- Protects the work from a clamp's jaw. Each clamp has two, so 600,000 a year.
- Datum: the middle of the pressing face.
- Jaw flange: 31 × 15.5 mm and 2.6 mm thick, its front 3 mm behind the face. Behind the flange the jaw is 12 mm wide.
- Fitted by hand, without tools or glue, and must stay on when the clamp is knocked about.
- Load: 400 N in normal use, 600 N at worst, square to the face.
- Must not dent softwood. Meets wood glue and sawdust.
- Room: 40 × 25 mm across the face, 10 mm deep.

Soft, cheap and held without glue: that points to a cap moulded in TPE that stretches over the flange.

The back is 35.5 × 19.5 mm, which leaves about 2 mm of wall round the flange. The flat of the face is about 34 × 18 mm, less its grooves, so 400 N presses with about 0.75 MPa and 600 N with 1.1 MPa. Between flange and work lie 3 mm of soft material. Whether softwood stays unmarked is to be tested.

Two lips, 23 mm long, catch 0.7 mm behind the flange's long sides. They are sloped on the outside to lead the flange in, and small enough for the soft part to strip off its core without slides. The gap between them is 14.1 mm, which clears the 12 mm jaw.

The face's edges are rounded, so that they don't print a line in the wood. A cross of V grooves, 0.8 mm deep, runs over the middle.

The part in CadQuery (millimetres):

```python
"""Pad. Its face lies on Z = 0, its back is open upward."""

import cadquery as cq

DRAFT = 1
PAD_T, PAD_H, PAD_W, PAD_R, PAD_GROOVE = 7, 35.5, 19.5, 2.5, 0.8
PAD_FLOOR, PAD_LIP = 3, 0.7
FLANGE_T, FLANGE_H, FLANGE_W = 2.6, 31, 15.5


back = cq.Sketch().rect(PAD_W, PAD_H).vertices().fillet(PAD_R).reset()
pad = (
    cq.Workplane("XY", origin=(0, 0, PAD_T))
    .workplane(invert=True)
    .placeSketch(back)
    .extrude(PAD_T, taper=DRAFT)
    .faces("<Z").edges().fillet(0.6)
    .faces(">Z").edges().fillet(0.5)
)

flange = cq.Sketch().rect(FLANGE_W, FLANGE_H).vertices().fillet(0.3).reset()
pad = pad.cut(
    cq.Workplane("XY", origin=(0, 0, PAD_FLOOR))
    .placeSketch(flange)
    .extrude(PAD_T, taper=-DRAFT)
)

# lips with a lead-in
x, z = FLANGE_W / 2, PAD_FLOOR + FLANGE_T
lip = (
    cq.Workplane("XZ")
    .polyline([(x + 0.2, z), (x + 0.2, PAD_T), (x, PAD_T), (x - PAD_LIP, z + 0.4), (x - PAD_LIP, z)])
    .close()
    .extrude(FLANGE_H / 2 - 4, both=True)
)
pad = pad.union(lip).union(lip.mirror("YZ"))

for across in ("XZ", "YZ"):
    pad = pad.cut(cq.Workplane(across).polygon(4, 2 * PAD_GROOVE).extrude(PAD_H, both=True))

result = pad
```
